Two DE-9 sockets and a mains rocker switch sit in the front of a desktop robot, where passing trolleys must not hit them. The front panel, 1.5 mm steel, has an opening from 352 to 182 mm left of the centre line and from 34 to 61 mm above the bench, where it runs out through the panel's bottom edge. From 65 mm up the panel leans back, 33° from the vertical. The robot's floor plate has its top 34 mm up and its front edge 16 mm behind the panel's outer face. The sockets are centred 322 and 268 mm left and the switch 208 mm left, all 49 mm up. The switch's body is 28 × 21 mm, and the connectors stand up to 7 mm off their mounting face. This part holds them and shuts the opening off from mains parts behind and above it; it stays in the panel for good. 300 a year.

The connectors have to sit behind the front face, so this is a shallow box set into the opening. Its back lies 14 mm behind the panel's outer face, and a 7 mm connector still has 7 mm of cover.

It is 1.52 mm DC01, laser-cut and folded, and welded to the panel, which is the same steel. Two side returns run forward until their edges meet the panel's inner face, where the weld goes. A third fold makes a roof at 65 mm, above the opening, so a finger cannot get up to the mains parts. The roof stops 1.5 mm short of the panel at its underside, but only 0.5 mm at its upper edge, because the panel leans back there. If that edge touches when the box is set up for welding, file it back, or it holds the returns off the panel. The box has no bottom: the floor plate starts 0.5 mm behind its back, so no finger gets up there either.

Each socket has a 19.4 × 11 mm opening with 3.2 mm holes 25 mm apart. The switch snaps into 28.2 × 21.2 mm.

CAD program (CadQuery, mm):

```python
"""Socket panel. x runs to the right from the centre line, z up from the bench, and y to the rear, with the front panel's outer face at y = -90."""

import cadquery as cq

SHEET = 1.52
FLOOR_Z = 34
NOSE_Y = -90
RECESS_X, RECESS_Y, RECESS_TOP = (-352, -182), -76, 61
SOCKET_X, ROCKER_X, SOCKET_Z = (-322, -268), -208, 49


def block(xs, ys, zs):
    return cq.Workplane("XY", origin=(xs[0], ys[0], zs[0])).box(
        xs[1] - xs[0], ys[1] - ys[0], zs[1] - zs[0], centered=False
    )


lip, rear, roof = NOSE_Y + SHEET, RECESS_Y + SHEET, RECESS_TOP + 4

tray_z = (FLOOR_Z, roof - SHEET)
tray = (
    block((RECESS_X[0] - SHEET, RECESS_X[1] + SHEET), (lip, rear), tray_z)
    .edges("|Z and >Y")
    .fillet(2 * SHEET)
    .cut(block(RECESS_X, (lip, RECESS_Y), tray_z).edges("|Z and >Y").fillet(SHEET))
)

# shuts off the mains parts
hood_x = (RECESS_X[0] + 2, RECESS_X[1] - 2)
hood = (
    block(hood_x, (lip + 1.5, rear), (SOCKET_Z, roof + SHEET))
    .edges("|X and >Y and >Z")
    .fillet(2 * SHEET)
    .cut(
        block(hood_x, (lip + 1.5, RECESS_Y), (SOCKET_Z, roof))
        .edges("|X and >Y and >Z")
        .fillet(SHEET)
    )
)

panel = (
    tray.union(hood)
    .copyWorkplane(cq.Workplane("XZ", origin=(0, RECESS_Y, 0)))
    # DE-9
    .pushPoints([(x, SOCKET_Z) for x in SOCKET_X])
    .rect(19.4, 11)
    .cutBlind(-SHEET)
    .pushPoints([(x + dx, SOCKET_Z) for x in SOCKET_X for dx in (-12.5, 12.5)])
    .circle(3.2 / 2)
    .cutBlind(-SHEET)
    .pushPoints([(ROCKER_X, SOCKET_Z)])
    .rect(28.2, 21.2)
    .cutBlind(-SHEET)
)

result = panel
```
